A catheter connector has a swivel that must stay tight at 3.3 bar, yet turn by hand and hold the angle it is left at. Design its seal.

- The seal sits on a polycarbonate spigot, Ø5.38 at mid-height, inside a bore of Ø8.22. The space between is 2.0 mm high.
- It is pushed onto the spigot first. Both then enter the bore through a pocket of Ø9.05 and a ramp about 1 mm long.
- Drag: 5 to 20 N mm, in either direction, without end.
- It meets blood, saline and contrast medium, is sterilised with ethylene oxide, and may wait three years, squeezed, before its single use.
- Medical silicone oil is allowed.
- Quantity: 500,000 a year.

Low drag and a sure seal pull against each other, so I choose a ring with four lobes. It touches spigot and bore on two narrow lines each, and the valleys between stay 0.1 mm clear and hold the oil.

The section is 1.7 mm in a gap of 1.42 mm, a squeeze of 16%. It fills about 80% of the space, which leaves the rubber room to spread. The 5.3 mm bore stretches slightly on the spigot, and the fitted ring, about 8.75 mm across, drops freely into the pocket before the ramp squeezes it.

Silicone suits the liquids and the sterilising; I take 60 Shore A. I estimate 11 N on the spigot. With friction of 0.25 to 0.3 at a radius of 2.7 mm, that gives 7 to 9 N mm. Drag and three years' set are to be tested.

The ring is compression moulded and parted in the valleys, so no flash lies on the sealing lobes.

CAD program (OpenSCAD, mm):

```openscad
// Swivel seal. Four-lobed ring, at its free size.

$fn = 96;

SEAL_T = 1.7;
SEAL_LOBE_R = 0.3;
SEAL_VALLEY = 0.25;
SEAL_BORE = 5.3;

core = SEAL_T - 2 * SEAL_VALLEY;
spread = SEAL_T - 2 * SEAL_LOBE_R;

module section() {
    offset(r = -SEAL_VALLEY) offset(delta = SEAL_VALLEY)
        union() {
            square(core, center = true);
            for (x = [-1, 1], y = [-1, 1])
                translate([x * spread / 2, y * spread / 2])
                    circle(r = SEAL_LOBE_R);
        }
}

module seal() {
    rotate_extrude()
        translate([(SEAL_BORE + SEAL_T) / 2, 0])
            section();
}

seal();
```
